- Carries the two sliding fingers of an air gripper on the front face of its body. Heights are from that face, X and Y from the gripper's axis; fingers travel along Y.
- Fingers: bases 6 mm wide, undersides at 3.3 mm, on 1.5 mm balls centred at X ±3.35, height 4.65. Bases and end plates reach Y ±14.1 when open.
- Under each base is a 2 mm peg, down to height 2.4, at Y 9.5 closed and 11.6 open. It must keep the finger in when this part is off the body.
- Lever heads, 2.98 mm, reach the fingers through this part at Y 6.6 to 8.7. Lever forks come within 0.12 mm of the body face over X ±2.5.
- Body: M1.6 × 8 cap screws at X ±6.5, Y ±10; 1.5 mm dowels at X ±6, standing 2.5 mm out; M2 set screws at X −5, Y 7.6 and X 5, Y −7.6, flush with the face; this part must rest on the face and clear the set screws.
- Load per finger: 30 N at height 26 mm, or a 58 N pull.
- Dry, light dust. 5,000 a year.

Balls on small contacts call for hard tracks, so this is stainless 420, milled from flat bar, hardened through, then ground on seat and tracks. Channel and tracks run from end to end, which lets the wheel pass straight through.

The block is 29 mm long, so the open fingers stay inside its ends at ±14.5. It is 17.6 mm wide: the 3.2 mm counterbores for the screw heads then keep 0.7 mm of steel to the side and about as much to the tracks. The channel is 7.4 mm wide and 2.8 mm deep, which leaves a 3.1 mm floor.

Two windows, 6.4 × 4 mm, let the lever heads through. From each a blind slot, 2.5 mm wide and 1 mm deep, runs outward for the peg and ends 0.3 mm past the stroke. A relief 0.25 mm deep along the back adds to the forks' 0.12 mm of room. The dowel holes are 1.55 mm, a slip fit, so the guide lifts off for service.

The model, in CadQuery:

```python
"""Guide."""

import cadquery as cq
from math import asin, atan2, cos, degrees, radians, sin, tan

DRILL_POINT = 118
LEAD_IN = 0.3
REAM_ROOM = 0.6  # drilled beyond a blind reamed length
PIN_Y = 7.6
PIN_Z = 29.4
SET_SCREW_X = 5
BOLT_X = 6.5
BOLT_Y = 10
DOWEL_X = 6
GUIDE_L, GUIDE_T, GUIDE_H, GUIDE_R, GUIDE_EDGE = 29, 17.6, 5.9, 0.7, 0.3
CHANNEL_W, CHANNEL_DEPTH, CHANNEL_R = 7.4, 2.8, 0.5
MARK_Z, MARK_W = 3.2, 1  # the half-round groove that marks the datum side
RELIEF_W, RELIEF_DEPTH = 5.5, 0.25  # it also clears the forks at full stroke
WINDOW_L, WINDOW_W = 6.4, 4
KEEPER_W, KEEPER_DEPTH, KEEPER_ROOM = 2.5, 1, 0.3  # blind slot for a finger's peg, ending just past the stroke
BOLT_HOLE, COUNTERBORE_D, COUNTERBORE_DEPTH = 1.8, 3.2, 1.7
DOWEL_SEAT_D, DOWEL_SEAT_DEPTH = 1.55, 2.7
SET_SCREW_ROOM_D, SET_SCREW_ROOM = 2.4, 0.5  # keeps the seat off the set screws
BALL_D, TRACK_X, TRACK_Z = 1.5, 3.35, 4.65  # the balls are picked by gauge for a preload of 0 to 0.003
CONTACT_ANGLE, ARCH_R = 45, 0.8  # gothic arch
TRACK_DEPTH, TRACK_ROOT_R = 0.8, 0.5  # grease groove between the flanks, from the ball's centre
GAP, FINGER_STROKE = 11.2, 2  # the stroke is the least that a finger makes under load
PEG_D = 2
PEG_Y = 3.9
OUTER_ARM = 7  # shorter than the inner arm, to make up for friction
PISTON_STROKE = 2.3  # 0.1 more than the fingers need, for the play in the levers
SWING = degrees(asin(FINGER_STROKE / 2 / OUTER_ARM))  # inward, with the fingers closed
ROLLER_Z = PIN_Z - PIN_Y * tan(radians(SWING))
OPEN_SWING = degrees(atan2(ROLLER_Z + PISTON_STROKE - PIN_Z, PIN_Y))
FINGER_TRAVEL = OUTER_ARM * (sin(radians(SWING)) + sin(radians(OPEN_SWING)))
ARCH_OFFSET = (ARCH_R - BALL_D / 2) * cos(radians(CONTACT_ANGLE))  # of each flank's centre from the ball's
FLOOR = GUIDE_H - CHANNEL_DEPTH
KEEPER_END = GAP / 2 + PEG_Y + PEG_D / 2 + FINGER_TRAVEL + KEEPER_ROOM
SET_SCREWS = [(-SET_SCREW_X, PIN_Y), (SET_SCREW_X, -PIN_Y)]
BOLTS = [(x, y) for y in (BOLT_Y, -BOLT_Y) for x in (-BOLT_X, BOLT_X)]
DOWELS = [(-DOWEL_X, 0), (DOWEL_X, 0)]


def pilot(d):
    """The drill that goes before a reamer or a grinding pin."""
    return round(d - 0.1, 1)


def point(d):
    """The length of a drill's point."""
    return d / 2 / tan(radians(DRILL_POINT / 2))


def pin_hole(d, depth):
    """A blind fitting hole with a lead-in, and the pilot's hole beyond it."""
    drill = pilot(d)
    end = depth + REAM_ROOM
    return (
        cq.Workplane("XZ")
        .polyline([
            (0, 0),
            (d / 2 + LEAD_IN, 0),
            (d / 2, LEAD_IN),
            (d / 2, depth),
            (drill / 2, depth),
            (drill / 2, end),
            (0, end + point(drill)),
        ])
        .close()
        .revolve(360, (0, 0, 0), (0, 1, 0))
    )


def rod(x, z, r):
    """A round bar along Y, longer than the guide."""
    return cq.Workplane("XZ").center(x, z).circle(r).extrude(GUIDE_L, both=True)


def tracks():
    """Across both rows of balls: the gothic arches that they run in, pointing away from the middle."""
    arch = (
        rod(TRACK_X - ARCH_OFFSET, TRACK_Z + ARCH_OFFSET, ARCH_R)
        .intersect(rod(TRACK_X - ARCH_OFFSET, TRACK_Z - ARCH_OFFSET, ARCH_R))
        .union(rod(TRACK_X + TRACK_DEPTH - TRACK_ROOT_R, TRACK_Z, TRACK_ROOT_R))
    )
    return arch.mirror("YZ", union=True)


guide = (
    cq.Workplane("XY")
    .box(GUIDE_T, GUIDE_L, GUIDE_H, centered=(True, True, False))
    .edges("|Z")
    .fillet(GUIDE_R)
    .faces("<Z or >Z")
    .edges()
    .chamfer(GUIDE_EDGE)
)

# Channel, ball tracks, relief and datum mark run from end to end
channel = (
    cq.Workplane("XY")
    .box(CHANNEL_W, 2 * GUIDE_L, 2 * CHANNEL_DEPTH)
    .edges("|Y")
    .fillet(CHANNEL_R)
    .translate((0, 0, GUIDE_H))
)
relief = cq.Workplane("XY").box(RELIEF_W, 2 * GUIDE_L, 2 * RELIEF_DEPTH)
guide = (
    guide.cut(channel)
    .cut(tracks())
    .cut(relief)
    .cut(rod(-GUIDE_T / 2, MARK_Z, MARK_W / 2))
)

# A lead-in for the balls at each end of both tracks
for side in (-1, 1):
    for x in (-TRACK_X, TRACK_X):
        mouth = cq.Solid.makeCone(
            BALL_D / 2 + LEAD_IN,
            BALL_D / 2 - LEAD_IN,
            2 * LEAD_IN,
            cq.Vector(x, side * GUIDE_L / 2, TRACK_Z),
            cq.Vector(0, -side, 0),
        )
        guide = guide.cut(cq.Workplane(obj=mouth))

# Windows for the levers
windows = (
    cq.Workplane("XY")
    .pushPoints([(0, -PIN_Y), (0, PIN_Y)])
    .slot2D(WINDOW_L, WINDOW_W, 90)
    .extrude(FLOOR)
)
guide = guide.cut(windows)

# Slots for the fingers' pegs run on from the windows
keeper_y = (PIN_Y + KEEPER_END) / 2
keepers = (
    cq.Workplane("XY", origin=(0, 0, FLOOR))
    .pushPoints([(0, -keeper_y), (0, keeper_y)])
    .slot2D(KEEPER_END - PIN_Y, KEEPER_W, 90)
    .extrude(-KEEPER_DEPTH)
)
guide = guide.cut(keepers)

guide = (
    guide.copyWorkplane(cq.Workplane("XY", origin=(0, 0, GUIDE_H)))
    .pushPoints(BOLTS)
    .cboreHole(BOLT_HOLE, COUNTERBORE_D, COUNTERBORE_DEPTH)
)
for x, y in DOWELS:
    guide = guide.cut(pin_hole(DOWEL_SEAT_D, DOWEL_SEAT_DEPTH).translate((x, y, 0)))
guide = guide.cut(
    cq.Workplane("XY").pushPoints(SET_SCREWS).circle(SET_SCREW_ROOM_D / 2).extrude(SET_SCREW_ROOM)
)

result = guide
```
